Tools bolt to this plate at the end of a robot arm, so its face follows ISO 9409-1-50-4-M6: four M6 on a 50 mm circle, a 31.5 mm recess, a 63 mm outside pilot and a 6 mm dowel hole on the bolt circle, midway between two threads.

Take the face as z = 0 and count inward. The plate sits in a body with a 63 mm bore from z = 6 to a shoulder at z = 19; inside the shoulder the body is open to 51 mm. Four M3 x 12 screws come through the body's 5.5 mm wall at z = 13, the first 15° from the dowel hole. A 2.5 mm pin at radius 28, 60°, sets the angle. A Ø49 circuit board hangs behind the plate on two M2.5 screws at radius 20, 90° either side of the dowel hole, and has to stay dry.

Worst load is 150 N, 100 mm out from the face. One per arm, 1,000 arms a year.

The load makes 15 N m at the face, up to 300 N on one M6, so aluminium threads are ample. The plate is turned from 6061-T6 and drilled. The M6 threads are 10 mm deep.

At 19 mm thick it stands 6 mm proud of the body, which gives tools the 63 mm pilot, and rests with its back on the body's shoulder. It is Ø62.97, so it slides in with 0.03 mm of play, and the pressed pin fixes the angle.

Water can get in round the plate and past the four side screws. An O-ring groove at z = 16.4 lies behind both and ahead of the board. It is 2 mm wide, cut to Ø60.6, and squeezes a 1.5 mm cord to 1.2. On its way in the ring slides across the body's four 3.4 mm screw holes and bulges up to 0.3 mm into them. Their edges are drawn sharp and can cut it, so for the seal to hold the body's designer must round them by 0.3 mm in the bore; the rounding ends at z = 15, 0.4 mm ahead of the groove. The ring is greased before the plate goes in.

The side threads are 7.5 mm deep for 6.5 mm of screw. Two M2.5 threads in the back carry the board, so plate and board go in as one.

CAD program (CadQuery, mm):

```python
"""Tool plate: z = 0 is the face that tools bolt to, and z runs inward."""

import cadquery as cq

PILOT_PLAY = 0.03
PIN_PRESS = 0.02
GLAND = 1.2
GROOVE_W = 2
LEAD = 0.4
PITCH = {2.5: 0.45, 3: 0.5, 6: 1}   # thread pitches
DOWEL = (2.5, 8)
DOWEL_DEPTH = 0.6 * DOWEL[1]
TOOL_PILOT = 63
TOOL_T = 19
TOOL_LEAD = 0.5
TOOL_R, TOOL_RECESS, TOOL_RECESS_DEPTH, TOOL_DOWEL, TOOL_DOWEL_DEPTH, TOOL_THREAD = 25, 31.5, 6, 6, 7, 10
TOOL_SCREW_Z, TOOL_SCREW_ANGLE = 13, 15
TOOL_BOARD_R = 20
TOOL_PIN_R, TOOL_PIN_ANGLE = 28, 60                                      # clocks the plate in the body
TOOL_BOARD_THREAD, TOOL_SCREW_THREAD = 6.5, 7.5
TOOL_RING_Z = 16.4                                                       # behind the body's screw holes, which are drawn sharp and must be rounded by 0.3 in the bore, to end at 15; grease the ring


def hole(places, d, depth):
    """Drilled space below each place on an outward-looking workplane."""
    return places.circle(d / 2).extrude(-depth, combine=False)


def tapped(places, d, depth):
    return hole(places, d, depth).union(hole(places, d - PITCH[d], depth + 2 * PITCH[d]))


def ring_groove(bore, z):
    """The groove for an O-ring that seals in this bore."""
    return (
        cq.Workplane("XY", origin=(0, 0, z - GROOVE_W / 2))
        .circle(bore / 2 + 1)
        .circle(bore / 2 - GLAND)
        .extrude(GROOVE_W)
    )


tool_face = cq.Workplane("XY").workplane(invert=True)
inner_face = cq.Workplane("XY", origin=(0, 0, TOOL_T))
side = cq.Workplane("YZ", origin=(TOOL_PILOT / 2, 0, TOOL_SCREW_Z))

piece = (
    cq.Workplane("XY")
    .circle((TOOL_PILOT - PILOT_PLAY) / 2)
    .extrude(TOOL_T)
    .edges("%CIRCLE")
    .chamfer(TOOL_LEAD)
    .cut(cq.Workplane("XY").circle(TOOL_RECESS / 2).extrude(TOOL_RECESS_DEPTH))
    .faces("<Z")
    .edges(cq.selectors.RadiusNthSelector(0))
    .chamfer(LEAD)
    .cut(ring_groove(TOOL_PILOT, TOOL_RING_Z))
    .cut(tapped(tool_face.polarArray(TOOL_R, 45, 360, 4), 6, TOOL_THREAD))
    .cut(hole(tool_face.pushPoints([(TOOL_R, 0)]), TOOL_DOWEL, TOOL_DOWEL_DEPTH))
)

plate_thread = tapped(side, 3, TOOL_SCREW_THREAD)
for k in range(4):
    piece = piece.cut(plate_thread.rotate((0, 0, 0), (0, 0, 1), TOOL_SCREW_ANGLE + k * 90))

result = (
    piece
    .cut(tapped(inner_face.polarArray(TOOL_BOARD_R, 90, 360, 2), 2.5, TOOL_BOARD_THREAD))
    .cut(hole(inner_face.polarArray(TOOL_PIN_R, TOOL_PIN_ANGLE, 360, 1), DOWEL[0] - PIN_PRESS, DOWEL_DEPTH))
)
```
